In the head of a bench hardness tester, a bridge carries the lever that loads the diamond, and two of these parts hold it above a steel deck, 32 mm to either side of the test axis. The bridge's underside must lie 43 mm above the deck's top face, parallel to it and in register, under loads of up to 10 N that change direction during a test. Deck and bridge each have a reamed seat, 8 mm in diameter and 2.7 deep, with a clearance hole for an M5 screw behind it; the lower screw reaches 8 mm above the deck's face and the upper one comes down to 32 mm above it. The yearly need is 800.

Stiffness and equal length matter here, not strength. A 14 mm bar, 43 mm long between its shoulders and held square at both ends, moves sideways by F L³ / (12 E I), which is under 0.2 µm for 10 N.

The material is free-cutting steel, since every pillar is faced, turned and tapped at both ends. Each end has a pilot of 7.98 mm, 2.5 long. It centres in the reamed seat without touching its floor, so the shoulder alone sets the height. The shoulder is a ring 2.5 mm wide inside its chamfer, enough to stand square.

M5 threads run 15 mm deep from each end. That takes both screws with more than 1 mm to spare and leaves solid metal between them. Blackening protects the surface without building up on the pilots.

The part in FreeCAD (millimetres):

```python
"""Pillar."""

from math import radians, tan

import FreeCAD as App
import Part
from FreeCAD import Vector

Z = Vector(0, 0, 1)
PITCH = {2: 0.4, 2.5: 0.45, 3: 0.5, 4: 0.7, 5: 0.8, 6: 1, 8: 1.25, 10: 1.5, 12: 1.75}
GRIP = 0.02  # how much smaller a pilot is than its reamed seat

LEDGE_Z = 411
PLATE_T = 6
DECK_Z = LEDGE_Z + PLATE_T
PILLAR_D = 14
PILLAR_PILOT = (8, 2.5)
BRIDGE_Z = 460


def turned(d, bottom, top, chamfer):
    """A round bar about z with both ends chamfered."""
    bar = Part.makeCylinder(d / 2, top - bottom, Z * bottom)
    rims = [e for e in bar.Edges if isinstance(e.Curve, Part.Circle)]
    return bar.makeChamfer(chamfer, rims)


def tapped(place, along, d, depth, pitch=None):
    """Blind threads, drilled a pitch and a half deeper."""
    pitch = pitch or PITCH[d]
    thread = Part.makeCylinder(d / 2, depth, place, along)
    drill = Part.makeCylinder((d - pitch) / 2, depth + 1.5 * pitch, place, along)
    return [thread, drill]


def sink(place, along, d, angle=90):
    return Part.makeCone(d / 2, 0, d / 2 / tan(radians(angle / 2)), place, along)


high, pilot, long = BRIDGE_Z - DECK_Z, PILLAR_PILOT[0] - GRIP, PILLAR_PILOT[1]
pillar = turned(PILLAR_D, 0, high, 0.5).fuse(turned(pilot, -long, high + long, 0.3)).removeSplitter()
for end, inward in ((-long, Z), (high + long, Z * -1)):
    for tool in tapped(Z * end, inward, 5, 15):
        pillar = pillar.cut(tool)
    pillar = pillar.cut(sink(Z * end, inward, 5.6))

result = pillar.removeSplitter()
Part.show(result)
```
